Two of these hang a mower's front wheels under its plastic floor. One design must serve both sides; 100,000 a year.

Datum: the wheel's axis, at the shoulder of its fixed axle. Distances run inboard and up.
- Axle end: M12 × 1.25 with two upright flats 10 mm apart, 13.5 mm long from the shoulder. It takes a nut 6 mm thick and 18 mm across flats.
- Floor: flat underside 31 mm up. Four 4.2 mm screws go up into it, 19 mm fore and aft of the axis, at 9 and 28 mm inboard.
- The motor's lead leaves the axle's end and rises through a grommet, 11 mm across, 29 mm inboard.
- Wheel load: 50 N upward, 76 mm outboard of the shoulder, several times that in a bump. Drive torque: 5 N·m peak, either way.
- Wet grass and mud.

The wheel pulls at a long lever, and the plastic floor above is the weaker partner, so the mount needs a broad foot and a stiff lug. Die-cast A380 gives both in one piece and stands wet grass.

- **Foot:** 50 × 35 mm and 4 mm thick. A 50 N wheel load tips it about its outboard edge with 3.75 N·m, which pulls each inboard screw with about 58 N. A notch 16 mm wide clears the grommet.
- **Lug:** milled to 6 mm on both faces, so that shoulder and nut bear flat. That leaves 1.5 mm of thread beyond the nut.
- **Slot:** 10.2 mm wide for the flats, which stop the axle turning. It is open below, so the die forms it without a slide, and the wheel's load pushes the axle into its closed end.
- **Gussets:** two, 12 mm fore and aft of the axis, tie lug to foot. They stay above the nut, so a spanner gets in.

The piece is symmetrical fore and aft, so it fits either side.

The model, in build123d:

```python
"""Axle mount. Its origin is on the axle, at the axle's shoulder; y runs inboard."""

import math
from build123d import *

DRAFT, FINE_DRAFT = 1, 0.6
BOTH = (-1, 1)
CUT = Mode.SUBTRACT
SMALL, MEDIUM, LARGE = 2.9, 3.5, 4.2  # thread-forming screws
CLEAR = {SMALL: 3.3, MEDIUM: 4, LARGE: 4.7, 3: 3.4, 4: 4.5, 5: 5.5}
WHEEL_R = 125
AXLE_Z = WHEEL_R
AXLE_THREAD = 12
AXLE_FLATS = 10
LUG_T = 6
FLOOR_Z = 156
MOUNT_T = 4
MOUNT_HOLES = [(x, y) for x in (-19, 19) for y in (9, 28)]


def outline(points):
    """A flat face through (u, v) or (u, v, corner radius)."""
    face = Face(Wire.make_polygon([p[:2] for p in points]))
    for u, v, radius in (p for p in points if len(p) > 2):
        face = face.fillet_2d(radius, [face.vertices().sort_by_distance((u, v, 0))[0]])
    return face if face.normal_at().Z > 0 else -face


def turned(points):
    """A solid of revolution about z through (r, z)."""
    return Solid.revolve(Plane.XZ * outline(points), 360, Axis.Z)


def peg(d, z0, z1, at=(0, 0), draft=DRAFT):
    """A round peg or core pin, d across at its tip z1 and wider toward its root z0."""
    root = d / 2 + abs(z1 - z0) * math.tan(math.radians(draft))
    return Pos(*at) * turned([(0, z0), (root, z0), (d / 2, z1), (0, z1)])


def drafted(face, z0, z1, draft=DRAFT):
    """A flat outline at z0, drawn to z1 and narrowing as it goes."""
    return Solid.extrude_taper(Pos(0, 0, z0) * (face if z1 > z0 else -face), (0, 0, z1 - z0), draft)


def rib(a, b, z0, z1, root=2):
    """A rib from a to b that stands on z0."""
    side = (Vector(b) - Vector(a)).normalized().cross(Vector(0, 0, root / 2))
    return drafted(outline([tuple(Vector(p) + side * s)[:2] for p, s in ((a, 1), (b, 1), (b, -1), (a, -1))]), z0, z1, FINE_DRAFT)


def across(points, y0=-250, y1=250):
    """The side view (x, z) drawn out across the mower."""
    return Solid.extrude(Plane.XZ.offset(-y0) * outline(points), (0, y1 - y0, 0))


def lengthwise(points, x0, x1):
    """The front view (y, z) drawn out along the mower."""
    return Solid.extrude(Plane.YZ.offset(x0) * outline(points), (x1 - x0, 0, 0))


def dropout(y0, y1):
    """A slot, open below, that takes the axle's flats; the axle lies along y."""
    with BuildPart() as slot:
        with BuildSketch(Plane.XZ.offset(-y0)):
            Circle(AXLE_THREAD / 2 + 0.05)
            Rectangle(AXLE_FLATS + 0.2, AXLE_THREAD + 1, mode=Mode.INTERSECT)
            Polygon((-AXLE_FLATS / 2 - 0.1, 0), (-AXLE_FLATS / 2 - 0.3, -20), (AXLE_FLATS / 2 + 0.3, -20), (AXLE_FLATS / 2 + 0.1, 0), align=None)
        extrude(amount=y0 - y1)
    return slot.part


MOUNT_HALF, MILLED_Z = 13, 11  # the lug is milled to size up to this height over the axle


def mount_lug(section):
    top = FLOOR_Z - AXLE_Z - 1
    return across([(-MOUNT_HALF - 1, top), (MOUNT_HALF + 1, top), (MOUNT_HALF - 1, -12, 4), (1 - MOUNT_HALF, -12, 4)], -5, 15) & lengthwise(section, -20, 20)


top, half = FLOOR_Z - AXLE_Z, MOUNT_HALF
with BuildPart() as mount:
    add(drafted(outline([(-25, -1, 4), (25, -1, 4), (25, 34, 4), (8, 34, 2), (8, 20, 5), (-8, 20, 5), (-8, 34, 2), (-25, 34, 4)]), top, top - MOUNT_T, 2))
    add(mount_lug([(-0.7, top - 1), (-0.5, MILLED_Z), (0, MILLED_Z), (0, -13), (LUG_T, -13), (LUG_T, MILLED_Z), (LUG_T + 0.5, MILLED_Z), (LUG_T + 0.7, top - 1)]))
    for side in BOTH:  # gussets
        add(rib((side * (half - 1), 1), (side * (half - 1), 34), top - 1, 0, 3) & lengthwise([(1, top), (33, top), (33, top - MOUNT_T), (LUG_T, MILLED_Z + 0.5), (1, MILLED_Z + 0.5)], -20, 20))
    add(dropout(-1, LUG_T + 1), mode=CUT)
    add([peg(CLEAR[LARGE], top - MOUNT_T, top, p, 2) for p in MOUNT_HOLES], mode=CUT)

result = mount.part
```
